- Carries the winding of an AC solenoid coil, which is later cast in epoxy. 3,000 a year.
- Datum, in mm: centre of its front end, z to the rear, y up.
- Winding: 1,400 turns of 0.355 wire, 0.41 over the enamel, plus 0.2 of tape, within a diameter of 37.6. Its start must come out without touching the upper layers.
- Steel washers touch both ends, at z = 0 and 46. They are 38.45 in diameter, with a 2 wide slit at the top.
- A steel yoke, 38.4 inside, surrounds washers and winding. Its 45 degree opening must stay at the top.
- Two 2 mm terminal pins rise from y = 21, at x = ±4, z = 0, and must be held for soldering.
- The finished coil slides over a 23 tube, with a bore of 23.3.
- Class H heat, 180 °C.

Heat, soldering and thin walls decide the material: PPS with 40% glass, injection moulded.

The barrel is 25.7 mm outside. Its bore tapers from 23.75 at the ends to 23.3 in the middle, so a core can leave from each end. Between the cheeks lie 42.6 mm, room for 100 turns a layer. Fourteen layers hold 1,400 turns and are 5.7 mm deep, which fits under 37.6 mm with the tape.

The front cheek is 2 mm thick because a slot 0.8 mm deep in it brings out the start of the wire. The rear one needs only 0.85.

A block 14.4 mm wide on the front cheek holds the pins in 1.98 mm holes. It also fills the yoke's opening, 14.7 mm across inside, and so keys it. Ribs 1.8 mm wide key the washers' slits. A 0.5 mm flat on one side keeps the gate mark off the yoke.

The part in CadQuery (millimetres):

```python
"""Bobbin. A block on the front cheek carries the pins and keys the yoke's opening; two ribs key the flux washers."""

import cadquery as cq

ENDS = (-1, 1)
MOULD_DRAFT = 0.5
TUBE_D = 23
SOCKET_X = 4
COIL_BORE = TUBE_D + 0.3
YOKE_D = 42.4
YOKE_WALL = 2
YOKE_L = 52
FLUX_T = 3
FLUX_SLIT = 2
YOKE_BORE = YOKE_D - 2 * YOKE_WALL
BOBBIN_L = YOKE_L - 2 * FLUX_T
BARREL_D = 25.7
WINDING_D = 37.6
CHEEK_D, FRONT_CHEEK, REAR_CHEEK, CHEEK_DRAFT, CHEEK_R = YOKE_BORE - 0.2, 2, 0.85, 0.25, 0.6
GATE_FLAT = 0.5  # on one side of the cheeks: it keeps the gate's vestige off the yoke
PIN_BLOCK_W = 14.4
PIN_BLOCK_Y = (19.4, 25)
LEAD_SLOT = 1.2
CONTACT_D = 2
CONTACT_FOOT = 21
CONTACT_TIGHT = 0.02


def block(x, y, z):
    """A box between two values on each axis."""
    return cq.Workplane(origin=(x[0], y[0], z[0])).box(x[1] - x[0], y[1] - y[0], z[1] - z[0], centered=False)


def turned(*outline):
    """A solid of revolution about z, from (diameter, z) corners."""
    return cq.Workplane("XZ").polyline([(d / 2, z) for d, z in outline]).close().revolve(360, (0, 0, 0), (0, 1, 0))


mouth, rear, (low, top), rib = COIL_BORE + 0.45, BOBBIN_L - REAR_CHEEK, PIN_BLOCK_Y, FLUX_SLIT / 2 - 0.1

bobbin = (
    turned((mouth, 0), (CHEEK_D, 0), (CHEEK_D, FRONT_CHEEK), (BARREL_D, FRONT_CHEEK + CHEEK_DRAFT),
           (BARREL_D, rear - CHEEK_DRAFT), (CHEEK_D, rear), (CHEEK_D, BOBBIN_L), (mouth, BOBBIN_L), (COIL_BORE, BOBBIN_L / 2))
    .edges().filter(lambda edge: edge.geomType() == "CIRCLE" and abs(2 * edge.radius() - BARREL_D) < 0.01)
    .fillet(CHEEK_R)
    .cut(block((CHEEK_D / 2 - GATE_FLAT, CHEEK_D), (-CHEEK_D, CHEEK_D), (0, BOBBIN_L)))
)

pin_block = (
    cq.Workplane("ZX", origin=(0, low, 0))
    .rect(2 * FRONT_CHEEK, PIN_BLOCK_W)
    .extrude(top - low, taper=MOULD_DRAFT)
)

bobbin = (
    bobbin
    .union(block((-PIN_BLOCK_W / 2, PIN_BLOCK_W / 2), (BARREL_D / 2, low), (0, FRONT_CHEEK)))
    .union(pin_block)
    .union(block((-rib, rib), (BARREL_D / 2, low), (-FRONT_CHEEK, 0)))
    .union(block((-rib, rib), (BARREL_D / 2, WINDING_D / 2), (BOBBIN_L, BOBBIN_L + FRONT_CHEEK)))
    .copyWorkplane(cq.Workplane("ZX", origin=(0, top, 0)))
    .pushPoints([(0, side * SOCKET_X) for side in ENDS])
    .hole(CONTACT_D - CONTACT_TIGHT, top - CONTACT_FOOT)
    .cut(block((-LEAD_SLOT / 2, LEAD_SLOT / 2), (BARREL_D / 2 + 0.1, top), (LEAD_SLOT, 2 * FRONT_CHEEK)))
)

result = bobbin
```
